Job: the body of a robot's wrist. It bends between two forearm cheeks and carries the tool's gear in its nose. Datum: the point where bend axis (x) and tool axis (forward) cross.

- Cheeks stand at x = ±36; the forearm's throat is 72 mm behind the datum, and from 36.5 mm behind it the cheeks curve into it at R35.5. Bend range ±120°.
- Drive side: ball bearing 65 × 80 × 7, outer face at x = 35. The bend gear's cup bolts on at x = 24 with eight M4 on Ø19.5; the cup needs Ø45. A 5 × 10 × 4 shaft bearing sits behind it, to x = 17.5, and a Ø10 ring in the same bore centres the cup. This gear runs in grease.
- Other side: trunnion with Ø24 spigot, seat at x = −33, four M3 on Ø31. The forearm's Ø52 bearing round it reaches in to x = −34.7.
- Nose: tool gear unit, Ø50.2 register, face 52 mm forward, reaching back to 27 mm, its Ø20 neck to 20.5 mm; twelve M3 on Ø58.
- Two mitre gears, Ø21.4, mesh with their axes crossing at the datum.
- Bend torque 29 N m peak.
- 500 a year.

Two crossing bores with a gear room between them suit a sand casting in A356, bored on both axes.

The barrel is Ø87 and 70 mm wide, which leaves 1 mm to each cheek and 3.5 mm of wall round the 80 mm bearing. But sharp end edges would pass the throat's round corners with only 0.3 mm, and a cast skin that stands 1 mm proud would take that below 0.1 mm. So both edges have a 1 mm chamfer, milled from the bend axis after the ends are faced: 35.5 − √(34.5² + 6²) = 0.5 mm stays even with such a skin. It stops short of the nose's blend, where the edge never swings as far as those corners. The nose is Ø65, enough for M3 threads on Ø58 with 2 mm of metal outside them.

The grease needs a closed room, so an 8 mm wall stands between the cup's seat and the mitre gears. The cup's M4 screws thread into it. At 3.5 N m they hold 8 × 4.4 kN × 0.15 × 9.75 mm = 51 N m by friction, against 29. The wall between the two gears is thinnest where the tool gear's bore passes the bend bearing: 27.7 − 25.1 = 2.6 mm of metal remains. It's thin, but it carries little and keeps the grease in.

The middle is cored out to a 5 mm barrel wall, with a Ø29 passage forward for the pinion. On the trunnion side 11 mm stays for the four M3 threads.

CAD program (build123d, mm):

```python
"""Wrist body. The origin is the datum, and forward is -y. J5 is the bend axis, J6 the tool axis."""

import math
from collections import defaultdict, namedtuple
from functools import cache
from types import SimpleNamespace as Sizes
from build123d import *

PRESS, BOND = 0.02, 0.02  # a pressed seat is this much under size; one for retaining compound this much over
LEAD = 0.5  # lead-in chamfer
END_CHAMFER = 1  # on the barrel's end edges, which pass the round corners of the forearm's throat
STOCK = 2  # on cast faces that are machined
CAST_WALL = 5
PITCH = {3: 0.5, 4: 0.7, 5: 0.8, 6: 1, 8: 1.25, 20: 1}
KNUCKLE = Sizes(r=43.5, half=35, nose=65, nose_end=52)
J6_RING = Sizes(d=66, body=50.2, pcd=58, count=12, top=63.5, pilot=46, cover=67.5, boss=51, boss_top=74)
SET17 = Sizes(size=17, ratio=80, od=60, w=5, pcd=54, n=8, m=3, pitch_d=43.18, cup=7.5, boss=27.2, boss_t=2.5, bore=10, boss_pcd=19.5, boss_n=8, boss_m=4, hub=11.5, hub_z=(-5, 4), shaft=6, key=0)
SET14 = Sizes(size=14, ratio=50, od=50, w=6, pcd=44, n=6, m=3, pitch_d=35.56, cup=18.5, boss=23, boss_t=3, bore=11, boss_pcd=17, boss_n=6, boss_m=4, hub=13, hub_z=(-6, 4), shaft=6, key=0, washer=1.5, room=38.5)
BEND_BEARING = (65, 80, 7)
MR105 = (5, 10, 4)
J5_SEAT = 31.5
J5_BEARING_Z, J5_WALL, PINION_CORE = KNUCKLE.half - BEND_BEARING[2], 8, 29  # the J5 gear has a closed grease room, clear of the J6 bore
IDLER = Sizes(seat=33, spigot=24, pcd=31, heads=39, keeper_pcd=62, keeper_t=2)
CARRIER = Sizes(body=20, flange=49.6, back=20.5, seat=30.2, room=26.5)
X = Vector(1, 0, 0)
Y = Vector(0, 1, 0)


def polar(r, degrees):
    return r * math.cos(math.radians(degrees)), r * math.sin(math.radians(degrees))


def ring_of(pcd, count, start=None):
    """Places on a bolt circle; they straddle the axes unless a start angle is given."""
    return [polar(pcd / 2, (180 / count if start is None else start) + 360 * k / count) for k in range(count)]


CENTRE = [(0, 0)]
LEFT, RIGHT = Plane((0, 0, 0), Y, X), Plane((0, 0, 0), Y, -X)
NOSE = Plane((0, 0, 0), X, -Y)
Cut = namedtuple("Cut", "name kind plane spots d depth through above", defaults=(False, 0))


def lathe(points, plane=Plane.XY, mode=Mode.ADD, rounds=()):
    """Revolves an outline of (radius, height) about the plane's z. rounds: (corner, radius)."""
    with BuildSketch(Plane(plane.origin, plane.x_dir, -plane.y_dir)) as outline:
        Polygon(*points, align=None)
        for corner, radius in rounds:
            fillet(outline.vertices().sort_by_distance((*points[corner], 0))[0], radius)
    revolve(outline.sketch, Axis(plane.origin, plane.z_dir), mode=mode)


def prism(sketch, plane, low, high, mode=Mode.ADD):
    extrude(plane.offset(low) * sketch, high - low, dir=plane.z_dir, mode=mode)


def posts(plane, spots, d, low, high, mode=Mode.ADD, top_d=None):
    """Cylinders, or cones if top_d is given, that stand on a plane."""
    up = (Align.CENTER, Align.CENTER, Align.MIN)
    with Locations(*[plane.location * Pos(u, v, low) for u, v in spots]):
        if top_d:
            Cone(d / 2, top_d / 2, high - low, align=up, mode=mode)
        else:
            Cylinder(d / 2, high - low, align=up, mode=mode)


def oblong(wide, high, corner=0, at=(0, 0)):
    with BuildSketch() as sketch:
        with Locations(at):
            RectangleRounded(wide, high, corner) if corner else Rectangle(wide, high)
    return sketch.sketch


def tap_drill(m):
    return round(m - PITCH[m] + 0.01, 1)


def ream_drill(d):
    return round(d - (0.2 if d <= 13 else 0.5), 1)


def cut_outline(cut):
    """Half the section of one hole."""
    r, top, floor = cut.d / 2, cut.above + 0.01, -cut.depth - 0.5 * cut.through
    if cut.kind in ("tap", "ream") and not cut.through:
        core, end = (tap_drill(cut.d) / 2, floor - 2 * PITCH[cut.d]) if cut.kind == "tap" else (ream_drill(cut.d) / 2, floor - 0.6)
        return [(0, top), (r, top), (r, floor), (core, floor), (core, end), (0, end - core * math.tan(math.radians(20)))]
    if cut.kind == "bore":
        return [(0, top), (r + LEAD + top, top), (r, -LEAD), (r, floor), (0, floor)]
    return [(0, top), (r, top), (r, floor), (0, floor)]


def cutter(cut):
    with BuildPart() as tool:
        lathe(cut_outline(cut))
    return tool.part


def machine(cuts):
    """Takes the holes out of the part that is being built, all that lie one way together."""
    ways = defaultdict(list)
    for cut in cuts:
        tool = cutter(cut)
        ways[tuple(round(c, 3) for c in cut.plane.z_dir)] += [cut.plane.location * Pos(u, v) * tool for u, v in cut.spots]
    for tools in ways.values():
        add(tools, mode=Mode.SUBTRACT)


def blended(first, second, radius, where=lambda middle: True):
    """Two bodies joined, with a fillet along their seam."""
    with BuildPart() as both:
        add(first)
        add(second)
        skins = first.shell(), second.shell()
        fillet([e for e in both.edges() if where(e @ 0.5) and all(s.distance_to(e @ 0.43) < 0.01 for s in skins)], radius)
    return both.part


def trunnion_outline(d, flat, corner):
    with BuildSketch() as outline:
        Circle(d / 2)
        add(oblong(d, 2 * d, 0, (d / 2 - flat, 0)), mode=Mode.INTERSECT)
        fillet(outline.vertices().group_by(Axis.X)[0], corner)
    return outline.sketch


@cache
def wrist_skin():
    with BuildPart() as barrel:
        posts(LEFT, CENTRE, 2 * KNUCKLE.r, -KNUCKLE.half - 10, KNUCKLE.half + 10)
    with BuildPart() as nose:
        posts(NOSE, CENTRE, KNUCKLE.nose, 0, KNUCKLE.nose_end + STOCK)
    with BuildPart() as skin:
        add(blended(barrel.part, nose.part, 4))
        prism(oblong(200, 200), LEFT, -KNUCKLE.half - STOCK, KNUCKLE.half + STOCK, Mode.INTERSECT)
    return skin.part


@cache
def wrist_room():
    with BuildPart() as room:
        prism(trunnion_outline(2 * (KNUCKLE.r - CAST_WALL), 19, 5), LEFT, -22, J5_SEAT - SET17.cup - J5_WALL)
        fillet(room.faces().filter_by(Axis.X).edges(), 3)
        posts(RIGHT, CENTRE, IDLER.spigot - 2 * STOCK, 0, KNUCKLE.half + 12)
        posts(NOSE, CENTRE, PINION_CORE, 0, 40)
        posts(NOSE, CENTRE, SET14.od - 3 * STOCK, CARRIER.room + STOCK, KNUCKLE.nose_end + 12)
        floor, shoulder, bore = J5_SEAT - SET17.cup + STOCK, J5_BEARING_Z + STOCK, BEND_BEARING[1] / 2 - STOCK
        lathe([(0, floor), (19, floor), (20.5, shoulder), (bore, shoulder), (bore, KNUCKLE.half + 12), (0, KNUCKLE.half + 12)], LEFT)
    return room.part


def end_chamfers():
    """What is milled off the barrel's end edges, also from a proud cast skin. It stops short of the nose's blend."""
    r, end, c = KNUCKLE.r, KNUCKLE.half, END_CHAMFER
    with BuildPart() as rings:
        for side in (LEFT, RIGHT):
            lathe([(r - 2 * c, end + c), (r + c, end - 2 * c), (r + c, end + c)], side)
        posts(NOSE, CENTRE, KNUCKLE.nose + 9, 0, KNUCKLE.nose_end, Mode.SUBTRACT)
    return rings.part


J5_CUP_FACE = LEFT.offset(J5_SEAT - SET17.cup)
WRIST_CUTS = [
    Cut("J5 bearing seat", "bore", LEFT.offset(KNUCKLE.half), CENTRE, BEND_BEARING[1] - PRESS, BEND_BEARING[2]),
    Cut("inner ring relief", "pocket", LEFT.offset(J5_BEARING_Z), CENTRE, 75, 0.3),
    Cut("cup seat", "pocket", LEFT.offset(J5_BEARING_Z), CENTRE, 45, J5_BEARING_Z - J5_CUP_FACE.origin.X),
    Cut("bend shaft clearance", "drill", J5_CUP_FACE, CENTRE, MR105[1] - 1.5, J5_WALL, True),
    Cut("bend shaft bearing", "bore", J5_CUP_FACE, CENTRE, MR105[1] + BOND, SET17.boss_t + MR105[2]),
    Cut("cup screws", "tap", J5_CUP_FACE, ring_of(SET17.boss_pcd, SET17.boss_n), SET17.boss_m, J5_WALL, True),
    Cut("idler seat", "pocket", RIGHT.offset(KNUCKLE.half), CENTRE, 55, KNUCKLE.half - IDLER.seat),
    Cut("idler bore", "bore", RIGHT.offset(IDLER.seat), CENTRE, IDLER.spigot, 11, True),
    Cut("idler screws", "tap", RIGHT.offset(IDLER.seat), ring_of(IDLER.pcd, 4), 3, 11, True),
    Cut("J6 gear bore", "bore", NOSE.offset(KNUCKLE.nose_end), CENTRE, J6_RING.body, KNUCKLE.nose_end - CARRIER.room),
    Cut("J6 ring screws", "tap", NOSE.offset(KNUCKLE.nose_end), ring_of(J6_RING.pcd, J6_RING.count), 3, 6),
]

with BuildPart() as body:
    add(wrist_skin())
    add(wrist_room(), mode=Mode.SUBTRACT)
    for plane, at in ((LEFT, KNUCKLE.half), (RIGHT, KNUCKLE.half), (NOSE, KNUCKLE.nose_end)):
        prism(oblong(150, 150), plane, at, at + 5, Mode.SUBTRACT)
    add(end_chamfers(), mode=Mode.SUBTRACT)
    machine(WRIST_CUTS)

result = body.part
```
